Seal a grease-filled gear room in a robot's elbow, please, between the casting's milled face and the motor plate below it.

Origin: the wheel's axis, in the joint. The plate runs from x = -55 to 55 and y = -54 to 84, with corners of 10. Six M5 screws clamp it at x = ±45, y = -44, 36 and 72; two 5 mm dowels stand at (±46, 54).

The room opens as a circle of 98 about the origin, and as a bore of 28 at (0, 52.5), where a pinion turns; its hub, 17 across, passes through the joint. The wheel, 92.4 across, is pushed up through the joint on the plate, with your piece already in place. Plate and casting are dimensioned for 0.5 between them. The room has no pressure beyond that of warm grease. 1,500 a year, plus spares for service.

Two flat milled faces, six screws and grease call for a soft flat seal. NBR stands grease, and 0.6 sheet drawn down to 0.5 fills the tool marks and keeps the designed gap. The shape is one steel-rule cut.

The outline follows the plate. One window serves both openings: 98 across round the wheel, then narrowing to a rounded point beyond the pinion. The two openings overlap, so they can't be two windows. The wheel passes with nearly 3 a side.

At the pinion the edge overhangs the 28 bore by up to 1.6. That keeps 5.4 of rubber between window and the screw holes at y = 36, and still clears the pinion's hub by 3.9. The narrowest land anywhere is 5.

Screw and dowel holes are all 5.5, so the sheet slips up over the casting's dowels without stretching. They don't grip it: a smear of the room's grease holds it to the casting until the plate is up.

CAD program (CadQuery, mm):

```python
"""J4 gasket."""

import cadquery as cq

CLEARANCE = {5: 5.5}
GASKET = 0.5
THICK = 1.2 * GASKET

J4_GASKET_WINDOW = [(-49, -49), (49, -49), (49, 21), (0, 70), (-49, 21)]
J4_PLATE_SCREWS = [(x, y) for x in (-45, 45) for y in (-44, 36, 72)]
J4_DOWELS = [(-46, 54), (46, 54)]

window = (
    cq.Workplane("XY")
    .polyline(J4_GASKET_WINDOW)
    .close()
    .extrude(THICK)
    .edges("|Z and (not >Y)")
    .fillet(48)
    .edges("|Z and >Y")
    .fillet(12)
)

gasket = (
    cq.Workplane("XY")
    .center(0, 15)
    .rect(110, 138)
    .extrude(THICK)
    .edges("|Z")
    .fillet(10)
    .cut(window)
    .faces(">Z")
    .workplane(origin=(0, 0, 0))
    .pushPoints(J4_PLATE_SCREWS + J4_DOWELS)
    .hole(CLEARANCE[5])
)

result = gasket
```
